- Covers the left half of a small lift on a moving carriage in a food kiosk, and keeps drips and fingers off its rail.
- Datum: the lower left corner of the carriage plate's front face; x right, y forward, z up.
- The plate is 8 mm thick, and its left edge is 305 mm high. That edge has M4 threads 4 mm behind the front face, at z = 42 and 282.
- A block travels up and down ahead of the cover, between z = 25 and 292. Its rear face is at y = 42. A lug reaches back from it to the rail, with its left flank at x = 75.
- The carriage moves sideways at up to 400 mm/s.
- Splashes of mix and sauce; wiped with food cleaner.
- 300 needed a year.

The moving lug needs an open slot, so the cover wraps the plate's left edge and stops short of the lug. It is one piece of 1.5 mm 304, laser-cut and folded twice into a side, a front and a return.

The front face stands at y = 38, which leaves 4 mm to the travelling block. The return ends the front at x = 72, 3 mm from the lug, and runs 20 mm back. It stiffens the free edge and narrows the way in to the rail.

It doesn't shut that way, so the cover misses the need to keep drips and fingers off. The lug is 46 mm wide and the right half's cover starts at x = 124, which leaves a slot of 52 mm: above and below the block, a finger or a splash still reaches the rail. A wider front would hit the lug, and a bellows in the slot would have nowhere to fold: at the bottom of its travel the lug stands 3 mm above the foot of the lift's screw. So whenever the kiosk is cleaned, the rail must be wiped through the slot and greased again with food-grade grease. The guard against fingers is the kiosk's door switch, which cuts the lift's drive and lets its brake fall in. In service the lift can move with the door open while the run button is held, so two things are asked of others before the kiosk is used. The service panel's designer is asked for a label 50 mm wide that warns of crushed fingers, on the free side of that button. The controls' designer is asked to hold the lift to 10 mm/s in service: in the half second that it takes to let go, it then runs 5 mm, where its full 80 mm/s would take it 40 mm.

The slot itself is put to the lead engineer: keep it, with this care and these guards, or have the lift redrawn longer, with room for a bellows above and below the lug. Until the slot is shut, the need stays missed.

The side reaches 1 mm past the back of the plate and takes two M4 screws in 4.5 mm holes, so the cover comes off sideways. It is 307 mm high, 2 mm more than the plate's edge, and so covers the block's full travel.

CAD program (build123d, mm):

```python
"""Left cover, drawn in its place in the kiosk: y runs back, and the brief's datum lies at x = -89, y = 298, z = 378."""

import math
from build123d import *

THIN = 1.5
CLEAR = {3: 3.4, 4: 4.5, 5: 5.5, 6: 6.6, 8: 9}  # ISO 273 medium clearance holes


def grid(us, vs):
    return [(u, v) for u in us for v in vs]


CARRIAGE_L = -89
CARRIAGE_LOW = 378
CARRIAGE_STEP = 683
CARRIAGE_Y, CARRIAGE_T = 298, 8
COVER_Y = 260
COVER_SCREW_ZS = (420, 660)
WAYS = {"x": (1, 0, 0), "y": (0, 1, 0), "z": (0, 0, 1)}


def across(axis, at):
    return {"x": Plane.YZ.offset(at), "y": Plane.XZ.offset(-at), "z": Plane.XY.offset(at)}[axis]


def pad(axis, start, end, sketch, mode=Mode.ADD):
    extrude(across(axis, start) * sketch, amount=end - start, dir=WAYS[axis], mode=mode)


def cut(axis, start, end, sketch):
    pad(axis, start, end, sketch, Mode.SUBTRACT)


def holes(axis, start, end, points, d):
    cut(axis, start, end, discs(points, d))


def discs(points, d, bore=0):
    with BuildSketch() as sketch, Locations(*points):
        Circle(d / 2)
        if bore:
            Circle(bore / 2, mode=Mode.SUBTRACT)
    return sketch.sketch


def outline(corners):
    """A face through (u, v) or (u, v, corner radius)."""
    points, turns = [Vector(*c[:2]) for c in corners], []
    for i, corner in enumerate(corners):
        here, radius = points[i], corner[2] if len(corner) > 2 else 0
        back, on = (points[i - 1] - here).normalized(), (points[(i + 1) % len(points)] - here).normalized()
        half = math.radians(back.get_angle(on)) / 2
        reach = radius / math.tan(half) if radius else 0
        crown = here + (back + on).normalized() * (radius / math.sin(half) - radius) if radius else None
        turns.append((here + back * reach, crown, here + on * reach))
    with BuildSketch() as sketch:
        with BuildLine():
            for (start, crown, end), following in zip(turns, turns[1:] + turns[:1]):
                if crown is not None:
                    ThreePointArc(start, crown, end)
                if (following[0] - end).length > 1e-6:
                    Line(end, following[0])
        make_face()
    return sketch.sketch


def beside(line, t):
    """The line that lies t to the left of a line of straights."""
    points = [Vector(*p[:2]) for p in line]
    lefts = [Vector(0, 0, 1).cross((b - a).normalized()) for a, b in zip(points, points[1:])]
    return [tuple(p + (m + n) * (t / (1 + m.dot(n))))[:2] for p, m, n in zip(points, lefts[:1] + lefts, lefts + lefts[-1:])]


def strip(line, t, radius=None):
    """The section of a folded sheet whose metal lies left of the line; the inside radius is one thickness unless it is given, for all corners or with one."""
    other = beside(line, t)
    near, far = [line[0]], [other[0]]
    for a, b, c, p in zip(line, line[1:], line[2:], other[1:]):
        left_turn = (b[0] - a[0]) * (c[1] - b[1]) > (b[1] - a[1]) * (c[0] - b[0])
        inside = b[2] if len(b) > 2 else radius or t
        near.append((*b[:2], inside + t * left_turn))
        far.append((*p, inside + t * (not left_turn)))
    return outline(near + [line[-1], other[-1]] + far[::-1])


back, edge = CARRIAGE_Y + CARRIAGE_T, CARRIAGE_L - THIN
with BuildPart() as cover:
    pad("z", CARRIAGE_LOW, CARRIAGE_STEP + 2, strip([(edge, back + 1), (edge, COVER_Y), (-17, COVER_Y), (-17, COVER_Y + 20)], THIN))
    holes("x", edge, CARRIAGE_L, grid((back - CARRIAGE_T / 2,), COVER_SCREW_ZS), CLEAR[4])

result = cover.part
```
